Cooling air is blown forward past an engine's finned cylinder, which lies on its side in a closed bay. Keep that air between the fins.

Measure x outward from the crank along the cylinder, y forward and z up, in mm.

- Fins: x = 40 to 91, y = ±30, z = ±28.
- The head has two bosses that end at x = 96, tapped M3, at y = ±19, z = 0.
- A spark plug with an 18 mm cap stands on the cylinder's axis and must come off.
- The exhaust block rises from the upper side between x = 43 and 65, y = ±25.
- A duct's sponge seal presses on the plane y = 30.
- Air pressure is 1,700 Pa at most. The head reaches 130 °C, and the engine, which runs at 8,500 rpm, shakes.

We build 50 engines a year.

I fold a channel over the cylinder's end from 0.61 mm 5052-H32 sheet. Aluminium stands 130 °C, and this temper bends without cracking. The blank is laser-cut and takes two bends.

Inside, the channel is 56.6 mm high, 0.3 mm clear of the fins on each side. The lower flange reaches back to the first fin at x = 40. The upper one stops at x = 66, 1 mm short of the exhaust block. The front edge lies at y = 30, level with the fins, so the sponge closes on both. The rear edge is at y = -26.

If its whole width ended there, the upper side would stay open ahead of the exhaust block, 26 mm along x and 5 mm along y, and air would slip through there into the duct without passing the fins. So the upper flange has a tongue 4 mm wide along its front edge, from x = 66 to 40; it passes the block with 1 mm to spare, and that slot is a fifth of the gap.

Two 3.4 mm holes take the screws, and a 20 mm hole passes the plug's cap. Even as a free cantilever, the lower flange stands the full pressure: 0.0017 x 56.6² / 2 over 0.61² / 6 is 44 MPa, well below yield.

Shaking is the harder case. Clamped at its bend, the lower flange would ring at 0.1615 x 0.00061 / 0.0566² x 5,110 m/s, the speed of sound in aluminium: 157 Hz. But the web is screwed down 28.3 mm away and lets the bend turn, so the free edge gives 1 + 3 x 28.3 / 56.6 = 2.5 times as much, and the flange, left free, would ring at about 157 / √2.5 = 100 Hz, or 6,000 rpm. The engine passes that on its way to 8,500 rpm, and the flange would then beat on the fins and might crack. So I bed its free edge on the first three fins, x = 40 to 52.5, in high-temperature silicone that fills the 0.3 mm gap. Held at both ends of the 44.1 mm that remain, it rings at 0.453 x 0.00061 / 0.0441² x 5,110 = 726 Hz or more, five times the engine's 142 Hz.

The tongue would make the upper flange ring lower, so I bed that one too, on the two fins next to its edge, x = 67.5 to 74.5. Only the tongue then stands free, 27.5 mm long, and rings at about 0.1615 x 0.00061 / 0.0275² x 5,110 = 666 Hz. The silicone is spread on the fins' tips before the channel slides on, and cures before the engine runs.

The model, in build123d:

```python
"""Cylinder baffle. On the engine's axes. Screwed to the head, it keeps the cooling air between the fins.
Both flanges are bedded on the fins' tips in high-temperature silicone, so that they don't ring."""

from build123d import *

RIGHT = (1, 0, 0)
AFT = (0, -1, 0)
SIDES = (1, -1)  # forward, aft
ADD = Mode.ADD
CUT = Mode.SUBTRACT
HANGS = (Align.CENTER, Align.CENTER, Align.MAX)
M3_CLEAR = 3.4
PORT_X = 54
FIN_HALF = (30, 28)
HEAD_X = 96
HEAD_SCREW_Y = 19
BAFFLE_T = 0.61
HEADER_W = 22


def spot(x, station, z):
    return Vector(x, -station, z)


def sunk(seats, depth):
    return [place * Pos(0, 0, -depth) for place in seats]


def across(station):
    """Sketch plane with x and z as its axes; it extrudes aft."""
    return Plane.XZ.offset(station)


def block(x0, x1, s0, s1, z0, z1, mode=ADD):
    with Locations(spot((x0 + x1) / 2, (s0 + s1) / 2, (z0 + z1) / 2)):
        Box(abs(x1 - x0), s1 - s0, z1 - z0, mode=mode)


def posts(seats, d, depth, mode=ADD):
    """Round posts that run down from their seats."""
    with Locations(*seats):
        Cylinder(d / 2, depth, align=HANGS, mode=mode)


def bores(seats, d, depth):
    posts(seats, d, depth, CUT)


def window(plane, u0, u1, v0, v1, radius):
    with BuildSketch(plane) as sketch:
        with Locations(((u0 + u1) / 2, (v0 + v1) / 2)):
            RectangleRounded(abs(u1 - u0), abs(v1 - v0), radius)
    return sketch.sketch


HEAD_SCREWS = [Plane((HEAD_X, way * HEAD_SCREW_Y, 0), z_dir=RIGHT).location for way in SIDES]
BAFFLE_HALF, BAFFLE_ENDS, BAFFLE_Y, BAFFLE_HOLE = FIN_HALF[1] + 0.3, (PORT_X + HEADER_W / 2 + 1, 40), (-26, FIN_HALF[0]), 20  # BAFFLE_ENDS: where its upper and lower flange end
TONGUE_W = 4  # the upper flange's front edge runs on, ahead of the exhaust block, as far as the lower flange

with BuildPart() as baffle:
    for grown, mode in ((BAFFLE_T, ADD), (0, CUT)):
        extrude(window(across(-BAFFLE_Y[1]), 0, HEAD_X + grown, -BAFFLE_HALF - grown, BAFFLE_HALF + grown, BAFFLE_T + grown), BAFFLE_Y[1] - BAFFLE_Y[0], dir=AFT, mode=mode)
    block(-1, BAFFLE_ENDS[1], -40, 40, -40, 40, CUT)
    block(-1, BAFFLE_ENDS[0], TONGUE_W - BAFFLE_Y[1], 40, 0, 40, CUT)  # leaves the tongue
    bores(sunk(HEAD_SCREWS, -BAFFLE_T), M3_CLEAR, BAFFLE_T)
    bores([Plane((HEAD_X + BAFFLE_T, 0, 0), z_dir=RIGHT).location], BAFFLE_HOLE, BAFFLE_T)

result = baffle.part
```
